A hand lever knocks dust out of a sweeper's filter. This lug carries the lever's pivot on the upright rear face of the filter hatch, a 4 mm steel plate. The pivot is a shoulder screw with an M6 thread 9 mm long; its axis is vertical and 21 mm behind the hatch, and the lever turns on the lug's top face. The lever's front end reaches the filter through a slot in the hatch, 30 mm wide and 6 mm high, whose lower edge lies 1 mm below that face. The user holds the lever 134 mm behind the pivot and may lean on it with 50 N in any direction. We need 1,500 a year, for dusty indoor use.

The worst load is a hand pressing down on the lever: 50 N × 134 mm = 6.7 N m bends the lug at the pivot. In 6 mm steel the section beside the M6 thread is about 22 mm wide, with a modulus of 133 mm³, so the stress is 50 MPa. The same thickness gives the screw six turns of thread without a nut.

The lug is a flat laser-cut piece of S235, welded to the hatch by its front edge. That edge is 40 mm wide, where the bending moment is largest; the sides taper to a rounded end 11 mm behind the pivot. The weld runs along the underside and round both ends onto the outer 5 mm of the top; between them lies the slot, where a bead would block the lever. With a 2.5 mm throat, these two 5 mm beads hold the 50 N × 155 mm = 7.8 N m at the hatch with about 52 MPa. No bend is needed, since the flat top is itself the lever's bearing face. The thread is tapped before welding, and the lug is powder-coated together with the hatch, with the thread plugged so that the screw still enters.

The part in build123d (millimetres):

```python
"""Knocker lug. The origin lies on the pivot's axis, in the lug's underside; the hatch's rear face is at y = -21, and +y points away from it.
FILTER_BOX_Y, HATCH_Y and KNOCKER_Y count from the sweeper's drive axle."""

import math
from build123d import *

Z = Vector(0, 0, 1)


def mirrored(half):
    """A whole outline from its half at +x, listed from front to rear or from bottom to top."""
    return [*half, *[(-p[0], *p[1:]) for p in reversed(half) if p[0]]]


def outline(points, inset=0):
    """A face from corners (u, v) or (u, v, radius), moved inward by inset."""
    corners = [(Vector(p[0], p[1]), p[2] if len(p) > 2 else 0) for p in points]
    turn = math.copysign(1, sum(a.cross(b).Z for (a, _), (b, _) in zip(corners, corners[1:] + corners[:1])))
    runs = []
    for (before, _), (here, radius), (after, _) in zip(corners[-1:] + corners, corners, corners[1:] + corners[:1]):
        into, away = (here - before).normalized(), (after - here).normalized()
        here = here + Z.cross(into + away) * (turn * inset / (1 + into.dot(away)))
        bend = math.atan2(into.cross(away).Z, into.dot(away))
        radius = max(radius - inset * turn * math.copysign(1, bend), 0.3) if radius else 0
        leg = radius * math.tan(abs(bend) / 2)
        runs.append((here - into * leg, here + (away - into).normalized() * (radius / math.cos(bend / 2) - radius), here + away * leg))
    edges = []
    for (start, middle, end), (following, _, _) in zip(runs, runs[1:] + runs[:1]):
        edges += [Edge.make_three_point_arc(start, middle, end)] if (end - start).length > 1e-6 else []
        edges += [Edge.make_line(end, following)] if (following - end).length > 1e-6 else []
    face = Face(Wire(edges))
    return face if face.normal_at().Z > 0 else -face


FRAME_T = 6
PLATE_T = 4
FILTER_BOX_Y = 215
HATCH_Y = FILTER_BOX_Y + PLATE_T
KNOCKER_Y = 240

with BuildPart() as lug:
    with BuildSketch():
        add(outline(mirrored([(20, HATCH_Y - KNOCKER_Y), (11, 11, 8)])))
        Circle(6 / 2, mode=Mode.SUBTRACT)
    extrude(amount=FRAME_T)

result = lug.part
```
